Between a robot's base cover and the column above it there is an open gap. This part closes it, and clamps the base cover down.

- Datum: the base cover's flat top, z = 0, on the column's axis. It is flat out to a radius of 170 mm.
- Under that 3 mm cover are four stays with M4 threads at (±140, ±56) mm.
- Four 20 mm posts at (±85, ±85) rise through the middle, with cables between them.
- The column's shells start at z = 25, with an outer radius of 172. They are removed for service and must not rub.
- The column's foot plate is at z = 35 and is fitted later.
- The part carries none of the column's weight. It is wiped daily.
- 1,200 a year.

A shallow dish does both jobs: its floor is the clamping flange and its wall closes the gap. I vacuum form it upside down from ABS V0 with a 3 mm wall, then rout, drill and paint it.

The wall is 24 mm high, which leaves about 1 mm below the shells. Its rim has a radius of 171 mm, 1 mm inside theirs, so the shells set the outline. It narrows by 3° toward the floor for release from the mould. A 4 mm rounding joins the two, so the floor bears out to a radius of about 166 mm, inside the flat seat.

Four 4.5 mm holes take the screws into the stays. Their heads lie inside the dish, and the column hides them. The floor is open to a radius of 134 mm, about 4 mm clear of the posts.

The model, in FreeCAD:

```python
"""Column ring. Heights are above the ground: the base cover's flat top, z = 0 in the brief, is at z = 371 here."""

import math
import FreeCAD as App
import Part
from FreeCAD import Vector

WALL = 3
DRAFT = 3
CONE_TOP = 371
NECK_R = 134
RING_R, RING_TOP = 171, 395
COLUMN_LOW = 396
CLEAR = {3: 3.4, 4: 4.5, 5: 5.5, 6: 6.6}


def tan(degrees):
    return math.tan(math.radians(degrees))


def four(x, y):
    return [(x, -y), (x, y), (-x, y), (-x, -y)]


COVER_STAYS = four(140, 56)


def ring_body(inset, past=0):
    """A solid of revolution with a drafted wall and a rounded lower corner."""
    r, low, top = RING_R - inset, CONE_TOP + inset, RING_TOP + past
    corner = r - (RING_TOP - low) * tan(DRAFT)
    blend = 4 - inset

    # The blend runs from the flat bottom to the drafted wall
    setback = blend * tan((90 - DRAFT) / 2)
    draft = math.radians(DRAFT)
    middle = math.radians((90 + DRAFT) / 2)
    arc_start = Vector(corner - setback, 0, low)
    arc_middle = arc_start + Vector(blend * math.cos(middle), 0, blend * (1 - math.sin(middle)))
    arc_end = Vector(corner + setback * math.sin(draft), 0, low + setback * math.cos(draft))

    axis_low = Vector(0, 0, low)
    axis_top = Vector(0, 0, top)
    rim = Vector(r + past * tan(DRAFT), 0, top)
    profile = Part.Wire([
        Part.LineSegment(axis_low, arc_start).toShape(),
        Part.Arc(arc_start, arc_middle, arc_end).toShape(),
        Part.LineSegment(arc_end, rim).toShape(),
        Part.LineSegment(rim, axis_top).toShape(),
        Part.LineSegment(axis_top, axis_low).toShape(),
    ])
    return Part.Face(profile).revolve(Vector(0, 0, 0), Vector(0, 0, 1), 360)


ring = ring_body(0).cut(ring_body(WALL, 10))
ring = ring.cut(Part.makeCylinder(NECK_R, COLUMN_LOW))
for x, y in COVER_STAYS:
    ring = ring.cut(Part.makeCylinder(CLEAR[4] / 2, COLUMN_LOW, Vector(x, y, 0)))

result = ring.removeSplitter()
Part.show(result)
```
